One side of the robot's running gear swings ±10° on a fixed axle. We need the housing that carries it. Datum: the axle's line; z outwards from the robot's centre plane, y up.

- On the axle: bearing 6007 (62 mm outside) at z = 178 to 192, and 6005 (47 mm outside) at z = 298 to 310. The axle's flange ends at z = 174, and the heads of its six M8 screws, on a 78 mm circle, at z = 175; a 38 mm locknut ends at z = 317.
- Above: a flat plate on y = 56, from z = 195 to 285 and running on past both sides in x, with four M8 screws at x = ±32, z = 205 and 275.
- Outer end: a round cover seats at z = 330 with a 47 mm spigot 4 mm deep, and four M6 screws on a 66 mm circle from 15°.

Loads: the plate pulls upwards with 1.1 kN at z = 240, and 260 N m tilting from side force at the tyres. Rain, washing and frost. The space between the bearings is to be filled with grease. 120 a year.

I mill it from a 6061 block, from both ends and from the top; flat top and round bores suit that. Only the grease holes are drilled from the flanks. The bearings are 119 mm apart, so 260 N m puts 2.2 kN on each.

The seats are 61.99 and 46.99 mm, light presses. Behind them the bore steps to 56 and 42 mm, which leaves shoulders for the outer rings. The inner end stops at z = 176, 2 mm clear of the axle's flange and 1 mm clear of its screws' heads.

The body is 90 mm wide, with its lower corners bevelled by 22 mm. The M8 threads are 20 mm deep.

A pocket of 40 × 72 × 20 in the top saves mass and still leaves 8 mm over the bore. It lies wholly under the plate, with 9 mm of clamped face at each end. Bare metal would still let washing water creep in, so a thin bead of sealant goes round the pocket before the plate is screwed on; then water can't stand in it and freeze. An M6 hole in each flank reaches the space between the bearings: grease in at one, air out at the other.

The part in build123d (millimetres):

```python
"""Pivot hub."""

import math
from build123d import *

def ring(circle, count, start=0):
    """Points spaced evenly on a circle of that diameter."""
    return [polar(circle / 2, start + k * 360 / count) for k in range(count)]


def polar(radius, angle):
    return (radius * math.cos(math.radians(angle)), radius * math.sin(math.radians(angle)))


def pair(x, y):
    return [(-x, y), (x, y)]


def four(x, y):
    return pair(x, -y) + pair(x, y)


CENTRE = [(0, 0)]
PITCH = {3: 0.5, 4: 0.7, 5: 0.8, 6: 1, 8: 1.25, 10: 1.5, 12: 1.75, 16: 1.5, 18: 1, 20: 1.5, 22: 1.5, 25: 1.5, 50: 1.5, 56: 1.5}
EDGE = 0.5  # lead-in at the mouths of the bearing bores
TAP_SPARE = 2.5
SEAT = 0.01  # k6 over a bearing's bore, M7 under its outside
TRACK = 480
PIVOT_Z = 290
ROCKER_Z = 346
PIVOT_HUB_W, PIVOT_HUB_IN, PIVOT_HUB_OUT, PIVOT_HUB_BEVEL = 90, 176, 330, 22
PIVOT_POCKET_L = 72  # the rocker plate covers the hub's pocket all round, and a bead of sealant between them keeps the water out of it
PIVOT_INNER = 178
PIVOT_OUTER = 298
DISC_BOLTS = ring(66, 4, 15)
PIVOT_HUB_BOLTS = four(32, 35)
GREASE_AT = 236  # a screw plug in each flank of the hub


def section(corners):
    with BuildSketch(Plane.XZ) as half:
        with BuildLine():
            Polyline(*corners, close=True)
        make_face()
    return half.sketch


def outline(corners, *holes, plane=Plane.XY):
    """A flat shape through corners (x, y) or (x, y, radius), less round holes (diameter, places)."""
    with BuildSketch(plane) as flat:
        with BuildLine():
            Polyline(*[c[:2] for c in corners], close=True)
        make_face()
        for x, y, radius in (c for c in corners if len(c) == 3):
            fillet(flat.vertices().sort_by_distance((x, y, 0))[0], radius)
        for d, places in holes:
            with Locations(*places):
                Circle(d / 2, mode=Mode.SUBTRACT)
    return flat.sketch


def mirrored(half):
    """Corners of an outline that is symmetric about x = 0, from those on the right going up."""
    return half + [(-c[0], *c[1:]) for c in half[::-1]]


def oblong(width, low, high, radius=0):
    return mirrored([(width / 2, y, radius) if radius else (width / 2, y) for y in (low, high)])


def discs(places, d, plane):
    with BuildSketch(plane) as flat:
        with Locations(*places):
            Circle(d / 2)
    return flat.sketch


def drill(places, d, start, end, plane=Plane.XY):
    extrude(discs(places, d, plane.offset(start)), amount=end - start, dir=plane.z_dir, mode=Mode.SUBTRACT)


def tap(places, d, mouth, end, plane=Plane.XY, spare=TAP_SPARE):
    """Blind tapped holes, drilled so many pitches deeper than the thread."""
    drill(places, d, mouth, end, plane)
    drill(places, d - PITCH[d], mouth, end + math.copysign(spare * PITCH[d], end - mouth), plane)


def lead_in(places, d, mouth, inward, plane=Plane.XY, size=EDGE):
    """The chamfer at a bore's mouth."""
    for x, y in places:
        at = plane.location * Pos(x, y, mouth)
        half = section([(0, 0), (d / 2 + size, 0), (d / 2, math.copysign(size, inward - mouth)), (0, math.copysign(size, inward - mouth))])
        revolve(at * half, Axis(at.position, plane.z_dir), mode=Mode.SUBTRACT)


def radial(turn, z=0):
    """A plane on the z axis that faces outward at that angle; its y runs along the axis."""
    return Plane((0, 0, z), x_dir=(*polar(1, turn + 90), 0), z_dir=(*polar(1, turn), 0))


PIVOT_HUB_SEATS = [(62 - SEAT, PIVOT_HUB_IN, PIVOT_INNER + 14), (47 - SEAT, PIVOT_HUB_OUT, PIVOT_OUTER)]
PIVOT_HUB_WAYS = [(56, PIVOT_HUB_IN, PIVOT_HUB_IN + 78), (42, PIVOT_HUB_OUT, PIVOT_HUB_IN + 78)]
PIVOT_HUB_OUTLINE = mirrored([(PIVOT_HUB_W / 2 - PIVOT_HUB_BEVEL, -PIVOT_HUB_W / 2), (PIVOT_HUB_W / 2, PIVOT_HUB_BEVEL - PIVOT_HUB_W / 2), (PIVOT_HUB_W / 2, ROCKER_Z - PIVOT_Z)])
PIVOT_HUB_POCKET = oblong(40, (TRACK - PIVOT_POCKET_L) / 2, (TRACK + PIVOT_POCKET_L) / 2, 10)

top = ROCKER_Z - PIVOT_Z
with BuildPart() as hub:
    extrude(outline(PIVOT_HUB_OUTLINE, plane=Plane.XY.offset(PIVOT_HUB_IN)), amount=PIVOT_HUB_OUT - PIVOT_HUB_IN, dir=(0, 0, 1))
    for d, mouth, end in PIVOT_HUB_SEATS + PIVOT_HUB_WAYS:
        drill(CENTRE, d, mouth, end)
    for d, mouth, end in PIVOT_HUB_SEATS:
        lead_in(CENTRE, d, mouth, end)
    tap(DISC_BOLTS, 6, PIVOT_HUB_OUT, PIVOT_HUB_OUT - 14)
    tap([(x, y + TRACK / 2) for x, y in PIVOT_HUB_BOLTS], 8, top, top - 20, radial(90))
    drill(CENTRE, 6, -PIVOT_HUB_W / 2, PIVOT_HUB_W / 2, radial(0, GREASE_AT))  # tapped M6
    extrude(outline(PIVOT_HUB_POCKET, plane=radial(90).offset(top)), amount=-20, dir=(0, 1, 0), mode=Mode.SUBTRACT)

result = hub.part
```
